Two covers close the robot's base and meet at the wheel axle line; design the rear one. x runs from the centreline, y rearwards from the axle, z up from the floor.

- A plate, underside at z 34, has M4 threads at x ±57, y 247.8 and x ±172, y 243.4.
- Side strips, outer faces at x ±264, have M4 threads at y 0, z 80 and 236. Each screw there also holds the front cover, whose skin is at x ±267.
- Two light boards, 108 by 36, centred at x ±157, y 239, z 158, have screw holes 24 either side and 13 below centre. They must show from behind and from the side.
- A 22 by 30 switch sits at x -80, z 66, flange at y 252.
- A door shuts down to z 269.5, on 4 mm foam that is bonded to this cover. Its drips must run outward.
- A sheet wall, rear face at y 222, sides at x ±224, corners cut off by 28 each way, reaches down to z 256. The foam presses against it and closes the gap.

Luggage trolleys hit it. 2,000 a year; moulds open in one line.

Trolley knocks ask for a tough plastic, so I injection mould it in PC-ABS with a 3 mm wall, pulled straight backwards. Tabs 22 wide reach under the plate. Their holes lie across the pull, so they are drilled afterwards, 7.2 across, for steel limiters that take the screws' preload.

At each seam screw the shell keeps a 16 mm ear of half its wall, which laps over the front cover's ear, so one screw holds both. The top turns in as a 3 mm ledge that falls 1 degree outward and sheds the door's drips. It is cut back 3.5 behind the sheet wall.

The light windows wrap round the corners and have a step about 1.6 deep for bonded diffusers. Drafted bosses inside take tapping screws for the boards. The switch looks out through an opening about 5 larger each way than its cut-out. A groove 36 high and 18 deep runs round the back.

The part in build123d (millimetres):

```python
"""Rear base shell."""

from functools import cache
from math import asin, cos, radians, sin, sqrt, tan
from build123d import *

SIDES = (-1, 1)
WALL, SEAM, DRAFT = 3, 0.3, 1
CORNER_X, CORNER_Y = 176, 177
FACE_CROWN = 2920
BULGED, LEAN = (1920, 35), (20000, 190)  # a side's radius, and how far its centre lies past the seam
BASE_R = 80
BODY_R = 77
SKIRT_Z = 28
HIP_Z = 255
LEDGE_Z = 266
SLOT_Z, SLOT_TOP, SLOT_DRAFT = 189, 225, 0.6
GROOVE_END = 90
GROOVE_DEPTH = 18
LIGHT, LIGHT_END, LENS_T = ((95, 154), (113, 178)), 188, 1.6
LIGHT_X, LIGHT_Y, LIGHT_Z = 157, 239, 158  # board
LIGHT_HOLES = ((-24, -13), (24, -13))
RIM_X, RIM_INSET, CORNER_NOTCH = (-172, -57, 57, 172), 14, 50  # the last: degrees round the corner
SEAM_Z = (80, 236)
LAP_X, LAP_D, LAP_PLAY = 265.9, 16, 0.1  # ears that lap under each seam screw
LIMITER, LIMITER_HOLE = (4.6, 7, 3.4, 12, 1), 7.2  # bore, shank, its length, head, its height
LEDGE_Y, LEDGE_FALL = (190, 262), 1
MAIN_AT = (-80, 66)
MAIN_CUT = (22, 30)
FASCIA_X = 224
FASCIA_Y = 222
FASCIA_CUT = 28
PLATE_Z = 34


def facing(x, y, z, way, across=None):
    """The plane through a point whose z points the given way."""
    return Plane((x, y, z), x_dir=across or ((0, 1, 0) if way[0] else (1, 0, 0)), z_dir=way)


UP = (0, 0, 1)
DOWN = (0, 0, -1)
AFT = (0, 1, 0)


def discs(plane, points, d, depth, mode=Mode.ADD):
    """Round pads that rise from a plane, or go behind it if depth is negative."""
    with BuildSketch(plane) as s:
        with Locations(*points):
            Circle(d / 2)
    extrude(s.sketch, amount=depth, mode=mode)


def holes(plane, points, d, depth):
    """Holes that go in behind a plane."""
    discs(plane, points, d, -depth, Mode.SUBTRACT)


def cone(plane, d0, d1, length, mode=Mode.ADD):
    """A drafted boss or core: d0 across on the plane, d1 at the given length behind it."""
    with Locations(plane):
        Cone(d1 / 2, d0 / 2, length, align=(Align.CENTER, Align.CENTER, Align.MAX), mode=mode)


def boss(plane, d, length):
    cone(plane, d, d + 2 * length * tan(radians(DRAFT)), length)


def block(xs, ys, zs, mode=Mode.ADD):
    with Locations((sum(xs) / 2, sum(ys) / 2, sum(zs) / 2)):
        Box(*(abs(b - a) for a, b in (xs, ys, zs)), mode=mode)


def rounded(plane, w, h, r=0, at=(0, 0)):
    """A rectangle with round corners, or an oblong."""
    with BuildSketch(plane) as s:
        with Locations(at):
            if not r:
                Rectangle(w, h)
            elif 2 * r < min(w, h):
                RectangleRounded(w, h, r)
            else:
                SlotOverall(max(w, h), min(w, h), rotation=0 if w > h else 90)
    return s.sketch


def outline(plane, points, r=0):
    turning = sum(a[0] * b[1] - a[1] * b[0] for a, b in zip(points, [*points[1:], points[0]]))
    with BuildSketch(plane) as s:
        Polygon(*(points if turning > 0 else points[::-1]), align=None)
        if r:
            fillet(s.vertices(), r)
    return s.sketch


def drafted(plane, w, h, r, rise, at=(0, 0), draft=DRAFT, mode=Mode.ADD):
    """A pad or pocket that narrows as it leaves its plane."""
    less = abs(rise) * tan(radians(draft))
    loft([rounded(plane, w, h, r, at), rounded(plane.offset(rise), w - 2 * less, h - 2 * less, r if 2 * r >= min(w, h) or not r else r - less, at)], ruled=True, mode=mode)


def skin_y(x, r):
    """How far the outline with corner radius r lies from the axle at x."""
    if abs(x) > CORNER_X * (1 + r / FACE_CROWN):
        return CORNER_Y + sqrt(r**2 - (abs(x) - CORNER_X) ** 2)
    return CORNER_Y - sqrt(FACE_CROWN**2 - CORNER_X**2) + sqrt((FACE_CROWN + r) ** 2 - x**2)


def plan(z, r, side=None):
    """The outline at height z: crowned faces, round corners, and straight or crowned sides."""
    a, b = asin(CORNER_X / FACE_CROWN), asin((CORNER_Y + side[1]) / side[0]) if side else 0
    arc = [(CORNER_X + r * sin(t), CORNER_Y + r * cos(t)) for t in (a, radians(45), radians(90) - b)]
    with BuildSketch(Plane.XY.offset(z)) as s:
        with BuildLine():
            for k in SIDES:
                near, far = [(k * x, k * y) for x, y in arc], [(-k * x, k * y) for x, y in arc]
                ThreePointArc(*near[::-1])
                ThreePointArc(near[0], (0, k * skin_y(0, r)), far[0])
                ThreePointArc(*far)
                if side:
                    flank = [(CORNER_X - side[0] * cos(b) + sqrt((side[0] + r) ** 2 - (y + side[1]) ** 2), y) for y in (arc[2][1], CORNER_Y / 2, 0)]
                    ThreePointArc(*[(-k * x, k * y) for x, y in flank])
                    ThreePointArc(*[(-k * x, -k * y) for x, y in flank[::-1]])
                else:
                    Line(far[2], (far[2][0], -far[2][1]))
        make_face()
    return s.sketch


@cache
def hull(*rows):
    """A solid through outlines (z, corner radius, side)."""
    with BuildPart() as p:
        loft([plan(*row) for row in rows], ruled=True)
    return p.part


@cache
def column(r, z0, z1, side=None):
    with BuildPart() as p:
        extrude(plan(z0, r, side), amount=z1 - z0, dir=UP)
    return p.part


def base_hull(t):
    """The base, t under its skin; inner faces run out at the top and bottom."""
    rows = [(SKIRT_Z, BASE_R - 3 - t, BULGED), (SKIRT_Z + 6, BASE_R - t, BULGED), (HIP_Z - 0.5 * t, BASE_R - t, BULGED), (LEDGE_Z - 0.5 * t, BODY_R - t, LEAN)]
    return hull((-30, *rows[0][1:]), *rows, (330, *rows[-1][1:])) if t else hull(*rows)


def slot_section(mouth, back, t):
    rise, way = abs(mouth - back) * tan(radians(SLOT_DRAFT)), 1 if back > mouth else -1
    return outline(Plane.YZ, [(mouth, SLOT_Z - t), (back + way * t, SLOT_Z + rise - t), (back + way * t, SLOT_TOP - rise + t), (mouth, SLOT_TOP + t)], 2 + t)


@cache
def rear_base_form(t):
    with BuildPart() as groove:
        extrude(slot_section(275, GROOVE_END, t), amount=300, both=True)
        add(column(BASE_R - GROOVE_DEPTH - t, SLOT_Z - 20, SLOT_TOP + 20, BULGED), mode=Mode.SUBTRACT)
    return base_hull(t) - groove.part


def rim_screws(end):
    return [(x, end * (skin_y(x, BASE_R) - RIM_INSET)) for x in RIM_X]


def light_window(sx, end, grow=0):
    """A light's outline, slanted at its inner end and wrapped round the corner."""
    (x0, z0), (x1, z1) = LIGHT
    with BuildPart() as p:
        corners = [(x0 - 1.9 * grow, z0 - grow), (280, z0 - grow), (280, z1 + grow), (x1 - 0.5 * grow, z1 + grow)]
        extrude(outline(Plane.XZ, [(sx * x, z) for x, z in corners], 5 + grow), amount=280, dir=(0, end, 0))
        extrude(rounded(Plane.YZ, 120 + 2 * grow, z1 - z0 + 2 * grow, 7 + grow, (end * (LIGHT_END + 60), (z0 + z1) / 2)), amount=270, both=True, mode=Mode.INTERSECT)
    return p.part


def screw_core(top, depth):
    """The drafted hole for a 2.9 tapping screw."""
    cone(top, 2.4, 2.4 - 2 * depth * tan(radians(0.6)), depth, Mode.SUBTRACT)


def light_bosses(end):
    return [facing(sx * LIGHT_X + u, end * LIGHT_Y, LIGHT_Z + v, (0, -end, 0)) for sx in SIDES for u, v in LIGHT_HOLES]


def base_fittings(end):
    """Bosses for the light boards, and tabs that go under the bottom plate."""
    for top in light_bosses(end):
        boss(top, 6, 25)
    for x, y in rim_screws(end):
        drafted(facing(x, y + end * 14, PLATE_Z - 1.7, (0, -end, 0)), 22, 3.5, 0, 21, draft=0.6)


LAPS = [facing(sx * LAP_X, 0, z, (sx, tan(radians(0.6)), 0), UP) for sx in SIDES for z in SEAM_Z]


def beyond_seam(end):
    """The other shell's side of the seam. Each shell keeps an ear of half its wall round a seam screw: the front one inside, the rear one outside."""
    with BuildPart() as p:
        block((-300, 300), (end * SEAM, -end * 300), (0, 300))
        for lap in LAPS:
            holes(lap.offset(WALL), [(0, 0)], LAP_D, 2 * WALL)
            discs(lap.offset(end * LAP_PLAY / 2), [(0, 0)], LAP_D + 2 * SEAM, -end * (WALL + 1))
    return p.part


def base_openings(end):
    """The seam, the light windows, and the notches in the rim."""
    add(beyond_seam(end), mode=Mode.SUBTRACT)
    for sx in SIDES:
        add(light_window(sx, end, -2), mode=Mode.SUBTRACT)
        add(light_window(sx, end) - column(BASE_R - LENS_T - 0.05, 140, 190, BULGED), mode=Mode.SUBTRACT)
        out = Vector(sx * sin(radians(CORNER_NOTCH)), end * cos(radians(CORNER_NOTCH)))
        mouth = Vector(sx * CORNER_X, end * CORNER_Y, SKIRT_Z + 4) + out * (BASE_R + 1)
        drafted(facing(*mouth, tuple(-out), UP), 22, 16, 7, 2.2, draft=55, mode=Mode.SUBTRACT)
    for top in light_bosses(end):
        screw_core(top, skin_y(top.origin.X, BASE_R - WALL) - LIGHT_Y)
    for x, y in rim_screws(end):
        drafted(facing(x, y + end * (RIM_INSET + 1), SKIRT_Z + 4, (0, -end, 0)), 14, 22, 6, 2.4, draft=30, mode=Mode.SUBTRACT)


def limiter_holes(end):
    """The mouths of the closed holes that are drilled in the rim's tabs and the seam's ears."""
    return [facing(x, y, PLATE_Z - LIMITER[2], DOWN) for x, y in rim_screws(end)] + [lap.offset(WALL / 2 + 0.1) for lap in LAPS]


LEDGE = Plane(Pos(0, LEDGE_Y[1], LEDGE_Z + 0.2) * Rot(-LEDGE_FALL, 0, 0) * Pos(0, -LEDGE_Y[1]))  # it sheds drips outward, over the rim


def rear_base_moulding():
    x, y, cut = FASCIA_X + 1.5, FASCIA_Y + 3.5, FASCIA_CUT
    with BuildPart() as p:
        extrude(rounded(LEDGE, 540, LEDGE_Y[1] - LEDGE_Y[0], 0, (0, sum(LEDGE_Y) / 2)), amount=-WALL)
        extrude(outline(Plane.XY.offset(HIP_Z), [(-x - 5, y - cut - 8), (x + 5, y - cut - 8), (x - cut, y), (cut - x, y)]), amount=20, mode=Mode.SUBTRACT)
        base_fittings(1)
        add(base_hull(WALL / 2), mode=Mode.INTERSECT)
        add(rear_base_form(0) - rear_base_form(WALL))
        base_openings(1)
        drafted(facing(MAIN_AT[0], 266, MAIN_AT[1], AFT), MAIN_CUT[0] + 5, MAIN_CUT[1] + 5, 3, -12, draft=3, mode=Mode.SUBTRACT)
    return p.part


with BuildPart() as p:
    add(rear_base_moulding())
    for mouth in limiter_holes(1):
        holes(mouth, [(0, 0)], LIMITER_HOLE, WALL + 1)

result = p.part
```
